A servo motor hangs from its machine by this part, which also carries the front bearing and shaft seal. Measured from the mounting face, forward positive: the machine has a 95 mm pilot bore and M8 bolts on a 115 mm circle at 45 degrees. The housing meets it at −10.5 mm, with an 89 mm bore to be sealed by an O-ring and M4 threads at (±44.5, ±26.5) and (±26.5, ±44.5). The bearing, 52 × 15 mm, has its front face at −5.5 mm, and a retaining ring 2 mm thick in a 55 mm groove holds it. The seal, 35 × 6 mm, ends at −3.5 mm. A spinning disc's rim, 62 to 86 mm in diameter, begins at −18 mm, and the floor of its recess is at −25.5 mm. The bearing brings 766 N radially and 230 N axially. It runs at up to about 100 °C under coolant splash; 3,000 are made yearly.

Bosses, pockets and notches on both sides suit a die casting at 3,000 a year. I use A380 and turn the pilot, seats and spigot afterwards.

The plate is 98 mm square and 10.5 mm thick. Eight notches, 6.3 mm deep, sink the M4 heads 2.3 mm below the mounting face and leave 4.2 mm under them. Inside the pilot the front is pocketed down to a 4 mm web, with eight ribs 3 mm thick between rim and bearing boss.

The bearing boss is 59 mm across and ends at −24.5 mm, so it stands inside the disc's recess with 1.5 mm round it and 1 mm behind it. The spigot stops 2 mm short of the rim. The bearing seat is 0.025 mm tight. Aluminium outgrows steel by that much after some 45 K, so the bearing is bonded in as well. A 1.5 mm lip parts it from the seal.

The part in CadQuery (millimetres):

```python
"""Front flange. z = 0 is the mounting face."""

import math
import cadquery as cq

FRAME, FRAME_R, FLANGE_T = 98, 5, 10.5
PILOT_D, PILOT_H = 95, 2.5  # IEC 60072 FF115
MOUNT_CIRCLE, MOUNT_HOLE = 115, 9  # IEC 60072 FF115
PORT_OUT, PORT_ALONG = 44.5, 26.5
NOTCH_DEPTH, NOTCH_R, NOTCH_MOUTH = 6.3, 3.75, 17.5
STOCK = 0.5
DRAFT_OUT = 1.5
DRAFT_IN = 4
CAST_R = 1
LEAD_IN = 0.5
FRONT_BORE = 89
SPIGOT_L = 5.5
SPIGOT_WALL = 3
SPIGOT_PLAY = 0.04
GROOVE_DEEP = 1.25
GROOVE_W = 2
GROOVE_AT = 1.5
SEAL = (20, 35, 6)
FRONT_BEARING = (20, 52, 15)
SEAT_FIT = 0.025  # the front bearing is shrunk and bonded into the flange, N6
Z_SEAL, Z_FRONT_BEARING, Z_FRONT_BOSS = -3.5, -5.5, -24.5  # rear face, front face, end
FRONT_BOSS_D, SEAL_BOSS_D, SEAL_LIP_D, FRONT_RELIEF_D = 59, 42, 33, 45
RECESS_R, Z_RECESS, Z_WEB, FRONT_RIBS, FRONT_RIB_T = 44.3, -1.5, -7, 8, 3
CORING_R, CORING_W, CORING_HALF, CORING_DEEP = 50.1, 2.8, 6.5, 6  # beside each mounting hole
BORE_RING = (55, 2)  # DIN 472 52: groove and thickness
RING_PLAY = 0.1
CLEARANCE = {3: 3.4, 4: 4.5}


def polar(radius, angle):
    return radius * math.cos(math.radians(angle)), radius * math.sin(math.radians(angle))


def lean(depth, angle):
    return depth * math.tan(math.radians(angle))


PORTS = [(a * p, b * q) for p, q in ((PORT_OUT, PORT_ALONG), (PORT_ALONG, PORT_OUT)) for a in (-1, 1) for b in (-1, 1)]
MOUNT_HOLES = [polar(MOUNT_CIRCLE / 2, a) for a in range(45, 360, 90)]


def half_section(*points):
    """A profile of (radius, z) points to revolve about z; a third number rounds that corner."""
    section = cq.Sketch().face(cq.Wire.makePolygon([cq.Vector(*p[:2]) for p in points], close=True))
    for p in points:
        if len(p) > 2:
            section = section.reset().vertices(cq.selectors.NearestToPointSelector(p[:2])).fillet(p[2])
    return cq.Workplane("XZ").placeSketch(section.reset())


def spigot_cut(bore, root, way):
    """What the lathe takes from a casting's joint face and spigot: O-ring groove and lead-in included."""
    r, floor = (bore - SPIGOT_PLAY) / 2, bore / 2 - GROOVE_DEEP
    steps = [(FRAME, 0), (r, 0), (r, GROOVE_AT), (floor, GROOVE_AT), (floor, GROOVE_AT + GROOVE_W), (r, GROOVE_AT + GROOVE_W), (r, SPIGOT_L - LEAD_IN),
             (r - LEAD_IN, SPIGOT_L), (r - 2 * SPIGOT_WALL, SPIGOT_L), (r - 2 * SPIGOT_WALL, SPIGOT_L + 2), (FRAME, SPIGOT_L + 2)]
    return half_section(*[(x, root + way * h) for x, h in steps]).revolve()


def notch_outline():
    """One screw notch, at its floor."""
    edge = FRAME / 2
    away = (edge - PORT_OUT, NOTCH_MOUTH - PORT_ALONG)
    flank = math.degrees(math.atan2(away[1], away[0]) + math.asin(NOTCH_R / math.hypot(*away)))

    def around_port(angle):
        x, y = polar(NOTCH_R, angle)
        return PORT_OUT + x, PORT_ALONG + y

    touch = flank + 270
    x, y = polar(4, flank)
    return (
        cq.Workplane("XY", origin=(0, 0, -NOTCH_DEPTH))
        .moveTo(edge + x, NOTCH_MOUTH + y)
        .lineTo(edge + x, PORT_ALONG + NOTCH_R)
        .lineTo(PORT_OUT, PORT_ALONG + NOTCH_R)
        .threePointArc(around_port((90 + touch) / 2), around_port(touch))
        .close()
    )


def pocket_outline(inset):
    """One of the pockets between the ribs of the front face, drawn in from its mouth by the inset."""
    outer, inner = RECESS_R - 1.1 - inset, FRONT_BOSS_D / 2 + 0.5 + inset
    a, b = [180 / FRONT_RIBS - math.degrees(math.asin((FRONT_RIB_T / 2 + inset) / r)) for r in (outer, inner)]
    return (
        cq.Sketch()
        .arc(polar(outer, -a), (outer, 0.0), polar(outer, a))
        .segment(polar(inner, b))
        .arc((inner, 0.0), polar(inner, -b))
        .close()
        .assemble()
        .vertices()
        .fillet(2.5 - inset)
        .reset()
    )


def coring_outline(width):
    """The curved slot beside a mounting hole."""
    outer, inner = CORING_R + width / 2, CORING_R - width / 2
    tip_r, tip = math.hypot(CORING_R, width / 2), CORING_HALF + math.degrees(math.atan(width / 2 / CORING_R))
    return (
        cq.Sketch()
        .arc(polar(outer, -CORING_HALF), (outer, 0.0), polar(outer, CORING_HALF))
        .arc(polar(tip_r, tip), polar(inner, CORING_HALF))
        .arc((inner, 0.0), polar(inner, -CORING_HALF))
        .arc(polar(tip_r, -tip), polar(outer, -CORING_HALF))
        .assemble()
    )


def drafted(mouth, floor, z_mouth, z_floor):
    """A drafted core from the outlines of its mouth and its floor."""
    return (
        cq.Workplane("XY", origin=(0, 0, z_mouth))
        .placeSketch(mouth, floor.moved(cq.Location(cq.Vector(0, 0, z_floor - z_mouth))))
        .loft(ruled=True)
    )


def flange_casting():
    """The flange as it leaves the die, which parts at its back face."""
    back, top, end = -FLANGE_T - STOCK, PILOT_H + STOCK, Z_FRONT_BOSS - STOCK
    spigot, tip, boss = FRONT_BORE / 2, -FLANGE_T - SPIGOT_L - STOCK, FRONT_BOSS_D / 2
    seat, seal, slope = FRONT_BEARING[1] / 2 - STOCK / 2, SEAL_LIP_D / 2 - STOCK / 2, lean(1, DRAFT_IN)

    pocket = drafted(pocket_outline(0), pocket_outline(slope * (Z_RECESS - Z_WEB)), Z_RECESS, Z_WEB)
    pocket = pocket.faces("<Z").edges().fillet(CAST_R)

    coring = drafted(coring_outline(CORING_W), coring_outline(CORING_W - 2 * slope * (CORING_DEEP + STOCK)), STOCK, -CORING_DEEP)
    coring = coring.faces("<Z").edges().fillet(0.8)

    notch = notch_outline().extrude(NOTCH_DEPTH + top, taper=-2 * DRAFT_OUT)

    casting = (
        cq.Workplane("XY", origin=(0, 0, back))
        .placeSketch(cq.Sketch().rect(FRAME, FRAME).vertices().fillet(FRAME_R).reset())
        .extrude(STOCK - back, taper=DRAFT_OUT)
    )
    casting = casting.union(
        half_section((0, 0), (PILOT_D / 2 + STOCK, 0), (PILOT_D / 2 + STOCK / 2, top), (0, top)).revolve())
    casting = casting.cut(
        half_section((0, top), (0, back), (seal + 0.2, back), (seal, Z_SEAL), (seal + 0.6, top), (SEAL_BOSS_D / 2 - 0.3, top), (SEAL_BOSS_D / 2, Z_RECESS, CAST_R),
                     (RECESS_R, Z_RECESS, CAST_R), (RECESS_R + 0.4, top), (RECESS_R + 0.4, top + 1), (0, top + 1)).revolve())
    casting = casting.union(
        half_section((seal + 1, back + 1), (seal + 1, end), (boss - 0.4, end), (boss, back, 2), (spigot - SPIGOT_WALL - 0.4, back, CAST_R), (spigot - SPIGOT_WALL, tip),
                     (spigot + STOCK / 2, tip), (spigot + STOCK, back, CAST_R), (spigot + 2, back), (spigot + 2, back + 1)).revolve())
    casting = casting.cut(
        half_section((0, end), (seat, end), (seat - slope * (Z_FRONT_BEARING - end) * 0.6, Z_FRONT_BEARING - STOCK, CAST_R), (seal + 0.15, Z_FRONT_BEARING - STOCK),
                     (seal, Z_SEAL), (0, Z_SEAL)).revolve())
    for i in range(FRONT_RIBS):
        casting = casting.cut(pocket.rotate((0, 0, 0), (0, 0, 1), (i + 0.5) * 360 / FRONT_RIBS))
    for turn in range(0, 360, 90):
        for side in (notch, notch.mirror("XZ")):
            casting = casting.cut(side.rotate((0, 0, 0), (0, 0, 1), turn))
    for turn in range(45, 360, 90):
        casting = casting.cut(coring.rotate((0, 0, 0), (0, 0, 1), turn))
    for x, y in MOUNT_HOLES:
        core = cq.Solid.makeCone(MOUNT_HOLE / 2 - 0.9, MOUNT_HOLE / 2 - 0.25, STOCK - back, cq.Vector(x, y, back))
        casting = casting.cut(cq.Workplane(obj=core))
    return casting


pilot, seal, seat, groove = PILOT_D / 2, SEAL[1] / 2, (FRONT_BEARING[1] - SEAT_FIT) / 2, BORE_RING[0] / 2
ring = Z_FRONT_BEARING - FRONT_BEARING[2]
relief, ring_end = Z_FRONT_BEARING + LEAD_IN, ring - BORE_RING[1] - RING_PLAY
flange = flange_casting().cut(
    half_section((FRAME, 0), (FRAME, PILOT_H + 1), (0, PILOT_H + 1), (0, Z_FRONT_BOSS - 1), (FRONT_BOSS_D / 2 + 1, Z_FRONT_BOSS - 1), (FRONT_BOSS_D / 2 + 1, Z_FRONT_BOSS),
                 (seat + LEAD_IN, Z_FRONT_BOSS), (seat, Z_FRONT_BOSS + LEAD_IN), (seat, ring_end), (groove, ring_end), (groove, ring), (seat, ring),
                 (seat, Z_FRONT_BEARING), (FRONT_RELIEF_D / 2, Z_FRONT_BEARING), (FRONT_RELIEF_D / 2, relief), (SEAL_LIP_D / 2, relief), (SEAL_LIP_D / 2, Z_SEAL),
                 (seal, Z_SEAL), (seal, PILOT_H - 2 * LEAD_IN), (seal + LEAD_IN, PILOT_H), (pilot - LEAD_IN, PILOT_H), (pilot, PILOT_H - LEAD_IN), (pilot, 0)).revolve())
flange = flange.cut(spigot_cut(FRONT_BORE, -FLANGE_T, -1))
flange = (
    flange.copyWorkplane(cq.Workplane("XY", origin=(0, 0, PILOT_H)))
    .pushPoints(MOUNT_HOLES)
    .hole(MOUNT_HOLE)
    .pushPoints(PORTS)
    .hole(CLEARANCE[4])
)

result = flange
```
